- Carries the top of a sheet-metal button console that hangs on the front of a bench frame.
- Datum: front face of the frame's top rail, a 40 mm high slotted profile with an M8 clearance hole on its centre line at each bearer.
- The underside of the console's top sheet is level with the rail's top. The sheet has a 6.6 mm hole 90 mm out from the datum, and its position varies by a few millimetres.
- The console's front wall is 140 mm out, with 4.8 mm stiffeners on its inside.
- Push-button contacts leave about 200 mm of width between groups. Two bearers stand side by side, centred 60 mm apart, at a joint in the console.
- Somebody leaning on the console puts 300 N down on one bearer, at the 90 mm hole.
- 60 a year.

A short cantilever with an adjustable fixing on top: a length of slotted 40 mm aluminium profile does both. A nut in the upper slot finds the console's hole wherever it falls, and the bearer's top comes level with the rail's.

I saw it to 130 mm. The stiffeners leave 135 mm, so it clears them by 5 mm and still supports the sheet well past the screw at 90 mm.

Only the rail end is tapped, M8 and 21 deep, for one screw through the rail. The load makes 300 x 0.09 = 27 N m. The rail's corners are rounded by 3 mm, so the bearer tips about the lower end of the rail's flat face, 17 mm below the screw. That pulls the screw with 1,590 N, which an M8 holds easily. One screw doesn't stop the bearer turning about its own axis, but the console lying flat on it does. The front end is hidden and stays plain. The bar is anodised.

CAD program (CadQuery, mm):

```python
"""Console bearer. Its plain front end lies on y = 0 and its tapped end, against the rail, on y = 130; z is up, from the centre line."""

import cadquery as cq

P = 40
SLOT, LIP, SLOT_WIDE, SLOT_DEEP, CORE, PROFILE_R = 8.2, 4.5, 20, 12.2, 6.8, 3
VOID, VOID_AT = 5, 15
JOINT_THREAD = 21
STUB_L = 130


def profile_slot(length):
    """One slot of the profile, along its full length."""
    floor = SLOT_WIDE / 4
    slot = [(SLOT / 2, 0), (SLOT / 2, LIP), (SLOT_WIDE / 2, LIP), (SLOT_WIDE / 2, SLOT_DEEP - floor), (floor, SLOT_DEEP)]
    slot = [(-u, v) for u, v in slot] + slot[::-1]
    return cq.Workplane("ZX").polyline([(u, v - P / 2) for u, v in slot]).close().extrude(length)


def profile(length, thread_l=JOINT_THREAD):
    """A length of profile, its core tapped at the far end for an M8 screw."""
    bar = cq.Workplane("ZX").rect(P, P).extrude(length).edges("|Y").fillet(PROFILE_R)

    slot = profile_slot(length)
    for side in range(4):
        bar = bar.cut(slot.rotate((0, 0, 0), (0, 1, 0), 90 * side))

    # closed chambers in the corners
    voids = cq.Workplane("ZX").rarray(2 * VOID_AT, 2 * VOID_AT, 2, 2).rect(VOID, VOID).extrude(length)
    core = cq.Workplane("ZX").circle(CORE / 2).extrude(length)
    thread = cq.Workplane("ZX", origin=(0, length, 0)).circle(8 / 2).extrude(-thread_l)
    return bar.cut(voids).cut(core).cut(thread)


result = profile(STUB_L)
```
